Two battery packs lie side by side in a drone's hub and need a floor to stand on. One per aircraft, 100 a year.

Take the datum in the middle of the floor's underside. Four posts with M4 threads carry it at (±58, ±63). The packs are 205 mm long in X, 90 mm wide and 65 mm high, 2.55 kg each, with 0.5 mm between them. Allow 7 mm of play in length, as packs vary, and 2 mm of foam at either end. A 5 mm foam pad goes underneath them. Two straps, 20 mm wide, pass round packs and floor at x ±42. The flight controller stands on soft dampers under the +Y edge, from x -22 to 22 and from y 81 to 115, and its top is 2 mm above the datum.

It goes in from above through an opening of 222 x 194 mm. In a full-thrust climb the packs press down with about 205 N. They must not slide out lengthwise in a hard landing. Edges must not cut the straps, and mass counts.

The straps hold the packs down, so the tray only has to carry them and stop them lengthwise. A single sheet with two turned-up ends does both. I use 1 mm 5052, laser cut, which takes the tight 1 mm inner bends. The edges are broken so that they don't cut the straps.

The tray is 216 mm long between its stops: 205 for the pack, 7 of play and two 2 mm foams. Outside it measures 218 mm. At 180.5 mm it is as wide as both packs, so the straps pull against the packs' sides. It drops through the opening with 2 mm at each end.

The end stops are 150 mm wide and rise to 18 mm, which is 12 mm above the packs' undersides. Six windows save about 27 g, and the metal round the four 4.5 mm post holes stays whole. Each long side has a notch, 60 mm wide and 22 mm deep. The one at +Y leaves the flight controller 8 mm on either side and 12.75 mm toward the middle; the other lets the tray go in either way round.

CAD program (FreeCAD, mm):

```python
"""Battery tray."""

import math

import FreeCAD as App
import Part
from FreeCAD import Vector

SIDES = (-1, 1)
CORNERS = [(i, j) for i in SIDES for j in SIDES]
M4_CLEAR = 4.5
POST_X = 58
POST_Y = 63
POSTS = [(i * POST_X, j * POST_Y) for i, j in CORNERS]
PACK_L = 205
PACK_W = 90
PACK_GAP = 0.5
PACK_PLAY = 7
TRAY_T = 1
TRAY_BEND_R = 1
TRAY_STOP_H = 18
TRAY_STOP_W = 150
STOP_PAD_T = 2
TRAY_L = PACK_L + PACK_PLAY + 2 * STOP_PAD_T
TRAY_W = 2 * PACK_W + PACK_GAP
TRAY_WINDOWS = [(i * 80, j * 28, 34, 44) for i, j in CORNERS] + [(i * 44, 0, 22, 96) for i in SIDES]
TRAY_NOTCH_W, TRAY_NOTCH_L = 60, 22


def rounded_rectangle(x, y, across, along, r):
    x0, x1 = x - across / 2, x + across / 2
    y0, y1 = y - along / 2, y + along / 2
    up = Vector(0, 0, 1)
    return Part.Face(Part.Wire([
        Part.makeLine(Vector(x0 + r, y0, 0), Vector(x1 - r, y0, 0)),
        Part.makeCircle(r, Vector(x1 - r, y0 + r, 0), up, 270, 360),
        Part.makeLine(Vector(x1, y0 + r, 0), Vector(x1, y1 - r, 0)),
        Part.makeCircle(r, Vector(x1 - r, y1 - r, 0), up, 0, 90),
        Part.makeLine(Vector(x1 - r, y1, 0), Vector(x0 + r, y1, 0)),
        Part.makeCircle(r, Vector(x0 + r, y1 - r, 0), up, 90, 180),
        Part.makeLine(Vector(x0, y1 - r, 0), Vector(x0, y0 + r, 0)),
        Part.makeCircle(r, Vector(x0 + r, y0 + r, 0), up, 180, 270),
    ]))


def tray_outline(length, post_hole, windows=TRAY_WINDOWS):
    plan = rounded_rectangle(0, 0, length, TRAY_W, 6)
    cutouts = [rounded_rectangle(x, y, across, along, 6) for x, y, across, along in windows]
    for side in SIDES:
        cutouts.append(rounded_rectangle(0, side * TRAY_W / 2, TRAY_NOTCH_W, 2 * TRAY_NOTCH_L, 6))
    for x, y in POSTS:
        cutouts.append(Part.Face(Part.Wire(Part.makeCircle(post_hole / 2, Vector(x, y, 0)))))
    return plan.cut(cutouts).Faces[0]


TRAY_FLAT = TRAY_L - 2 * TRAY_BEND_R


def bend_point(radius, angle):
    a = math.radians(angle)
    return Vector(TRAY_FLAT / 2 + radius * math.cos(a), -TRAY_STOP_W / 2,
                  TRAY_BEND_R + TRAY_T + radius * math.sin(a))


plate = tray_outline(TRAY_FLAT, M4_CLEAR).extrude(Vector(0, 0, TRAY_T))

outer = [bend_point(TRAY_BEND_R + TRAY_T, a) for a in (-90, -45, 0)]
inner = [bend_point(TRAY_BEND_R, a) for a in (0, -45, -90)]
top_outer = Vector(outer[2].x, outer[2].y, TRAY_STOP_H)
top_inner = Vector(inner[0].x, inner[0].y, TRAY_STOP_H)
profile = Part.Wire([
    Part.Arc(*outer).toShape(),
    Part.makeLine(outer[2], top_outer),
    Part.makeLine(top_outer, top_inner),
    Part.makeLine(top_inner, inner[0]),
    Part.Arc(*inner).toShape(),
    Part.makeLine(inner[2], outer[0]),
])
stop = Part.Face(profile).extrude(Vector(0, TRAY_STOP_W, 0))

tray = plate.multiFuse([stop, stop.mirror(Vector(0, 0, 0), Vector(1, 0, 0))]).removeSplitter()
stop_corners = [
    e for e in tray.Edges
    if abs(e.CenterOfMass.z - TRAY_STOP_H) < 0.01
    and abs(abs(e.CenterOfMass.y) - TRAY_STOP_W / 2) < 0.01
]
tray = tray.makeFillet(4, stop_corners)

result = tray
Part.show(result)
```
